At the valve end of a solenoid coil, magnetic flux must cross from the steel can round the winding to the 31 mm pole in the middle, and on to an armature 23.8 mm across. The piece that carries it sits immovably in the can's 57.5 mm seat, slips over the pole by hand when the coil is changed, and offers a flat front face to an O-ring about 55 mm across, which keeps water out. It also holds a 3 mm spring pin, 23 mm below the coil's axis, that enters the valve body and stops the coil from turning while its nut is tightened with 5 Nm; production is 20,000 a year.

A flat ring of mild steel carries the flux, and blanking makes it cheaply at 20,000 a year.

- **Thickness:** 5 mm gives the flux π × 31.3 × 5 = 492 mm² at the bore, more than the armature's 446 mm², so the washer does not throttle it.
- **Bore:** 31.3 mm leaves 0.15 mm all round the pole, enough to slide on and little for the flux to jump.
- **Rim:** ground to 57.56 mm, a 0.06 mm press fit in the can. It holds the washer and closes the magnetic joint.
- **Pin hole:** 3 mm across, drilled, because a punch thinner than the 5 mm sheet would break easily. It lies inside the O-ring, out of reach of water. The nut's torque loads it with at most 5 / 0.023 = 217 N, or 14 MPa on the 3 x 5 mm of bearing.

Zinc plating protects the steel.

CAD program (CadQuery, mm):

```python
"""Front washer."""

import cadquery as cq

PEG_D = 3
PEG_R = 23
WASHER_SEAT = 57.5
WASHER_PRESS = 0.06
WASHER_T = 5
COIL_BORE = 31.3
WASHER_D = WASHER_SEAT + WASHER_PRESS


def ring(d, bore, length):
    return cq.Workplane("XY").circle(d / 2).circle(bore / 2).extrude(length)


def make_rear_washer():
    return ring(WASHER_D, COIL_BORE, WASHER_T)


peg_hole = cq.Workplane("XY").center(0, -PEG_R).circle(PEG_D / 2).extrude(WASHER_T)

result = make_rear_washer().cut(peg_hole)
```
